- One of two side walls that hang a camera shelf from a drone's tilt axis. Datum: the tilt axis, x forward, z up.
- On the axis, one wall meets a motor and the other an idle axle. Both offer a spigot 12 mm across and 1.5 mm high, and four M3 threads on a 19 mm circle. Leads pass through the axle's hollow middle.
- The shelf's end block has three M3 threads, at (-20, -60), (0, -60) and (-9, -43) mm.
- The shelf must move 5 mm up and down from there to balance different cameras, without twisting, and then lock.
- Each wall carries about 22 N in a 2 g pull-up.
- Used outdoors in dry weather. 60 a year, the same for both sides.

This is a flat link with holes, so I rout it from phenolic laminate. At 3 mm it is thicker than the spigots, which therefore stay below its far face.

The outline is a 36 mm wide strip with round ends, from the tilt axis to a point 10 mm back and 58 mm down, 2 mm above the middle of the lower screws. That leaves 6.9 mm outside the axis screws and about 4 mm beyond the lower slots.

Balancing needs three upright slots, 3.2 mm wide with 10 mm between end centres, one for each thread. Because they are parallel and one lies 17 mm above the other two, the block can only slide straight up and down, and the screws lock it anywhere. A 12.1 mm hole centres the wall on either spigot. Being flat, with no front or back, the same piece serves both sides.

The part in FreeCAD (millimetres):

```python
"""Cheek. The shelf slides in its three slots to balance the camera.

Drawn lying flat, with the tilt axis along z at the origin: x is forward, and y here is the brief's z (up).
"""

import math
import FreeCAD as App
import Part
from FreeCAD import Vector

M3_CLEAR = 3.2
THICK_PLATE = 3
GM_BELL_PCD = 19
GM_PILOT_HOLE = 12.1
CHEEK_R, CHEEK_FOOT, CHEEK_SLOT_L = 18, (-10, -58), 10
CHEEK_SCREWS = ((-20, -60), (0, -60), (-9, -43))  # the tilt balances with them in the middle of their slots


def polar(radius, angle):
    return radius * math.cos(math.radians(angle)), radius * math.sin(math.radians(angle))


def ring_of(diameter, count=4, start=45):
    """Places on a bolt circle."""
    return [polar(diameter / 2, start + k * 360 / count) for k in range(count)]


def slot(a, b, radius):
    """A plate with round ends centred on a and b."""
    along = (b - a).normalize() * radius
    side = Vector(0, 0, 1).cross(along)
    wire = Part.Wire([
        Part.Arc(a + side, a - along, a - side).toShape(),
        Part.LineSegment(a - side, b - side).toShape(),
        Part.Arc(b - side, b + along, b + side).toShape(),
        Part.LineSegment(b + side, a + side).toShape(),
    ])
    return Part.Face(wire).extrude(Vector(0, 0, THICK_PLATE))


BELL_SCREWS = ring_of(GM_BELL_PCD)

cheek = slot(Vector(0, 0, 0), Vector(*CHEEK_FOOT, 0), CHEEK_R)
cheek = cheek.cut(Part.makeCylinder(GM_PILOT_HOLE / 2, THICK_PLATE))
for x, y in BELL_SCREWS:
    cheek = cheek.cut(Part.makeCylinder(M3_CLEAR / 2, THICK_PLATE, Vector(x, y, 0)))
for x, y in CHEEK_SCREWS:
    low = Vector(x, y - CHEEK_SLOT_L / 2, 0)
    high = Vector(x, y + CHEEK_SLOT_L / 2, 0)
    cheek = cheek.cut(slot(low, high, M3_CLEAR / 2))

result = cheek
Part.show(result)
```
